In a toy's wheel drive, one compound gear passes motion from a small pinion to the last gear. It turns freely on a fixed 1.5 mm steel pin at about 480 rpm. Both neighbours sit on one parallel shaft 8.75 mm away, and both are nylon, module 0.5, 20 degrees.

Measured along the pin from the collar that locates the gear, the driving pinion has 10 teeth and ends at 2.3 mm. The driven gear has 24 teeth and lies from 2.4 to 4.6 mm. The case wall is at 4.8 mm, and round the pin the case leaves a radius of 7.2 mm. The collar is 3.4 mm across. Behind the gear lies the motor's pinion, square to the pin: its teeth, 4.8 mm and more from the pin's axis, come to 0.3 mm short of the collar's face, and its plain tip, nearer in, to 1.4 mm short.

The stage should slow the motion by about 2.4 at each mesh. A slip clutch further on limits the torque here to 19 mN m. The room is greased and closed. Two go in each toy, so 200,000 a year.

The centres settle the teeth: 34 teeth of module 0.5 need 8.5 mm, so a 24-tooth wheel meets the 10-tooth pinion, and a 10-tooth pinion drives the 24-tooth gear. Profile shifts of 0.25 and 0.3 take up the remaining quarter millimetre. The shift also thickens the small pinion's roots, which would otherwise be undercut.

Both are moulded as one piece in acetal, which runs well against nylon and on a steel pin. The bore has 0.08 mm play.

The wheel is 1.7 mm wide and 13.3 mm across, which leaves 0.55 mm to the case. The pinion fills the rest of the length, 2.9 mm, with 0.1 mm free at each end.

The pinion is the loaded end: 19 mN m at 2.57 mm is 7.4 N on 2.2 mm of tooth. With a form factor of 0.27 that is about 25 MPa, which acetal stands. The wheel's back is a plain flat face, but the collar runs on it out to 1.7 mm from the axis, and the motor pinion's teeth pass close behind it from 4.8 mm outward. The gate therefore goes between them, at 3.8 mm radius, where its mark has 1.4 mm of room and touches nothing.

The model, in CadQuery:

```python
"""Third gear. It turns about z; the collar's face, from which the brief measures, is at z = 2.9, and the case wall at z = 7.7."""

import math
import cadquery as cq

MODULE, PRESSURE_ANGLE, BACKLASH = 0.5, 20, 0.08
LAST_STAGES = ((10, 0.3, 0.97, 1.25), (24, 0.25, 1.05, 1.25))
THIRD_WHEEL = (3, 4.7)
GEAR_PIN_D = 1.5
END_PLAY = 0.1
GEAR_PLAY = 0.08
CASE_ROOM = (-4.2, 7.7)


def polar(r, angle):
    return r * math.cos(angle), r * math.sin(angle)


def gear_outline(z, teeth, shift, addendum, dedendum):
    """Involute teeth, with radial flanks under the base circle. A pinion has a tooth on +x, a wheel a gap."""
    pitch, alpha, pinion = MODULE * teeth / 2, math.radians(PRESSURE_ANGLE), teeth < 17
    base, root, tip = pitch * math.cos(alpha), pitch - MODULE * (dedendum - shift), pitch + MODULE * (shift + addendum)
    thickness = MODULE * (math.pi / 2 + 2 * shift * math.tan(alpha)) - BACKLASH / 2

    def involute(a):
        return math.tan(a) - a

    def half(r):
        return thickness / 2 / pitch + involute(alpha) - involute(math.acos(base / r))

    middle = (base + tip) / 2
    step = 2 * math.pi / teeth
    first = 0 if pinion else step / 2
    outline = cq.Workplane("XY", origin=(0, 0, z)).moveTo(*polar(base, first - half(base)))
    for k in range(teeth):
        at = first + k * step
        outline = (
            outline
            .threePointArc(polar(middle, at - half(middle)), polar(tip, at - half(tip)))
            .lineTo(*polar(tip, at + half(tip)))
            .threePointArc(polar(middle, at + half(middle)), polar(base, at + half(base)))
            .lineTo(*polar(root, at + half(base)))
            .lineTo(*polar(root, at + step - half(base)))
            .lineTo(*polar(base, at + step - half(base)))
        )
    return outline.close()


def bore(d, start, end, lead=0.15):
    """A hole with a lead-in at both ends."""
    return (
        cq.Workplane("XZ")
        .polyline([(0, start), (d / 2 + lead, start), (d / 2, start + lead), (d / 2, end - lead), (d / 2 + lead, end), (0, end)])
        .close()
        .revolve(360, (0, 0, 0), (0, 1, 0))
    )


wheel = LAST_STAGES[1]
teeth_at = THIRD_WHEEL
start = THIRD_WHEEL[0]
end = CASE_ROOM[1] - END_PLAY
hole = GEAR_PIN_D + GEAR_PLAY

gear = gear_outline(teeth_at[0], *wheel).extrude(teeth_at[1] - teeth_at[0])
gear = gear.union(gear_outline(teeth_at[1], *LAST_STAGES[0]).extrude(end - teeth_at[1]))
gear = gear.cut(bore(hole, start, end))

result = gear
```
